Everything in a small two-finger gripper hangs on this base: one servo, two geared cranks and two pairs of guide links. With the roll drive's horn face as x = 0 and its axis as y = 0, two folded mounts clamp the base from both faces by M3 screws at (11, ±5.5). The servo lies under it with its output at (30, -14), where a 9 mm hub and a 12.6 mm collar need room, and hangs on M3 spacers at x 25 and 35, y 0.75 and -48.75. The second crank's M3 pivot screw is at (30, 14). The guide links turn the 4.96 mm bushes at (49.5, ±5) in the base itself. It holds 100 g at x = 102. Yearly need: 500.

All the pivots lie in one plane, so a flat plate does the job and one laser set-up places every centre, including the 28 mm between the cranks that sets how their teeth mesh.

I use 3 mm 5052-H32. Strength hardly matters: the load bends the root with about 1 N x 91 mm, a few MPa. The thickness gives the turning bushes 3 mm of bearing length, and their two holes are reamed to 5 mm, as a laser edge is too rough to run on. All screw holes stay as cut, at 3.2 mm.

The outline is 19 mm wide at the mounts, spreads round the cranks and guide pivots, and runs down as a 16.4 mm wide tail to the far pair of spacers. A 13.5 mm hole clears the servo's collar and hub. Further openings lighten the plate, and the outer corners are rounded by 2 mm.

CAD program (build123d, mm):

```python
"""Gripper plate. Lies about z = 0, with the servo's arm toward -y."""

from build123d import *

M3_HOLE = 3.2
SERVO_OFF = 10
EAR_X = 24.75
EAR_Y = 5
GRIP_T = 3
MOUNT_X = 11
MOUNT_Y = 5.5
CRANK_X = 30
CRANK_Y = 14
GUIDE_X = 49.5
GUIDE_Y = 5
BUSH_HOLE = 5


def both_sides(points):
    return [(x, s * y) for x, y in points for s in (1, -1)]


SPACERS = [(CRANK_X + x, y - CRANK_Y - SERVO_OFF) for y in (-EAR_X, EAR_X) for x in (-EAR_Y, EAR_Y)]

arm, end = 8.2, SPACERS[0][1] - 4.5
with BuildPart() as plate:
    with BuildSketch() as outline:
        Polygon((5, -9.5), (12, -9.5), (CRANK_X - arm, -18), (CRANK_X - arm, end), (CRANK_X + arm, end), (CRANK_X + arm, -18),
                (GUIDE_X + 5.5, -8), (GUIDE_X + 5.5, 8), (CRANK_X + 4, 19), (CRANK_X - 4, 19), (12, 9.5), (5, 9.5), align=None)
        fillet(outline.vertices(), 2)
        with Locations((CRANK_X, -CRANK_Y)):
            Circle(6.75, mode=Mode.SUBTRACT)                                # servo output
        with Locations((CRANK_X, -34)):
            RectangleRounded(8, 20, 1, mode=Mode.SUBTRACT)
        with Locations((CRANK_X, 7.4)):
            SlotOverall(15, 6.2, mode=Mode.SUBTRACT)
        with Locations((42.5, 0)):
            Circle(4, mode=Mode.SUBTRACT)
        with Locations((18.5, 0)):
            Circle(2, mode=Mode.SUBTRACT)
        with Locations(*both_sides([(GUIDE_X, GUIDE_Y)])):
            Circle(BUSH_HOLE / 2, mode=Mode.SUBTRACT)
        with Locations((CRANK_X, CRANK_Y), *SPACERS, *both_sides([(MOUNT_X, MOUNT_Y)])):
            Circle(M3_HOLE / 2, mode=Mode.SUBTRACT)
    extrude(amount=GRIP_T / 2, both=True)

result = plate.part
```
